Needed: 300 a year of the upright plate that closes the front of a small robot's hull and holds its headlamps. Heights run from the hull's underside, widths from the centreline, in mm.
- It stands between two side plates, 1.5 thick, with inner faces 99 apart. Each has two upright openings, 1.8 x 10.3, centred at heights 15 and 42.5.
- The floor, 1.2 thick, has its underside at height 0. It reaches through the plate with three tabs: 10 long at ±34.5 and 20 long at 0.
- A sloping windscreen passes above; stay below height 52.
- Each of two lamps needs an 8 opening and two M3 screws 10.5 apart, 8.6 below its centre.
- Other accessories use M3 screws and should shift sideways. Together they weigh up to 1 kg.
- It is wiped with disinfectant and sees dust and knocks.

A flat plate does this job, so it is laser cut from 1.5 mm stainless 304 and tumbled. Bare stainless has no coating for wiping or knocks to lift.

The plate is 99 mm wide and 47.5 mm high, which leaves 4.5 mm to the windscreen's limit. Two tabs a side, 10 mm long, bring it to 102 mm, flush with the outside of the side plates where they are welded. Ten newtons of accessories shear four tabs at 10 / (4 x 10 x 1.5) = 0.2 MPa, so the tabs are sized for locating and welding, not for strength.

Three notches in the lower edge, 1.2 mm deep and 0.3 mm longer than the floor's tabs, set the plate on the floor before tacking.

The lamps sit 38.8 mm from the centreline, out near the sides. Between them two slots, 55 x 3.2 mm, let M3 accessories shift sideways.

CAD program (CadQuery, mm):

```python
"""Front plate. Lies flat, with height along y, measured from the ground: the hull's underside is at y = 22."""

import cadquery as cq

SHEET = 1.5
FLOOR_T = 1.2
HULL_X = 51  # outside of each side plate
WALL_X = HULL_X - SHEET  # its inside
BELLY_Z = 22
TAB_L = 10
TAB_PLAY = 0.3
M3_HOLE = 3.2  # accessory holes and slots, for M3 screws
FRONT_TOP_Z = 69.5
FRONT_TABS = [37, FRONT_TOP_Z - TAB_L / 2]
GRILLE_SLOTS, GRILLE_SLOT_L = [58.2, 64.2], 55
LAMP_X, LAMP_Z, LAMP_D = 38.8, 61.3, 8
LAMP_SCREW_Z, LAMP_SCREW_SPAN = 52.7, 10.5
FLOOR_FRONT_TABS = [(-34.5, TAB_L), (0, 2 * TAB_L), (34.5, TAB_L)]  # middle, length

plate = (
    cq.Workplane("XY")
    .center(0, (BELLY_Z + FRONT_TOP_Z) / 2)
    .rect(2 * WALL_X, FRONT_TOP_Z - BELLY_Z)
    .extrude(SHEET)
)
tabs = (
    cq.Workplane("XY")
    .pushPoints([(0, z) for z in FRONT_TABS])
    .rect(2 * HULL_X, TAB_L)
    .extrude(SHEET)
)
plate = plate.union(tabs)

for x, length in FLOOR_FRONT_TABS:
    notch = (
        cq.Workplane("XY")
        .center(x, BELLY_Z)
        .rect(length + TAB_PLAY, 2 * FLOOR_T)
        .extrude(SHEET)
    )
    plate = plate.cut(notch)

slots = (
    cq.Workplane("XY")
    .pushPoints([(0, z) for z in GRILLE_SLOTS])
    .slot2D(GRILLE_SLOT_L, M3_HOLE)
    .extrude(SHEET)
)
lamps = (
    cq.Workplane("XY")
    .pushPoints([(-LAMP_X, LAMP_Z), (LAMP_X, LAMP_Z)])
    .circle(LAMP_D / 2)
    .extrude(SHEET)
)
lamp_screws = (
    cq.Workplane("XY")
    .pushPoints(
        [
            (x + dx, LAMP_SCREW_Z)
            for x in (-LAMP_X, LAMP_X)
            for dx in (-LAMP_SCREW_SPAN / 2, LAMP_SCREW_SPAN / 2)
        ]
    )
    .circle(M3_HOLE / 2)
    .extrude(SHEET)
)

result = plate.cut(slots).cut(lamps).cut(lamp_screws)
```
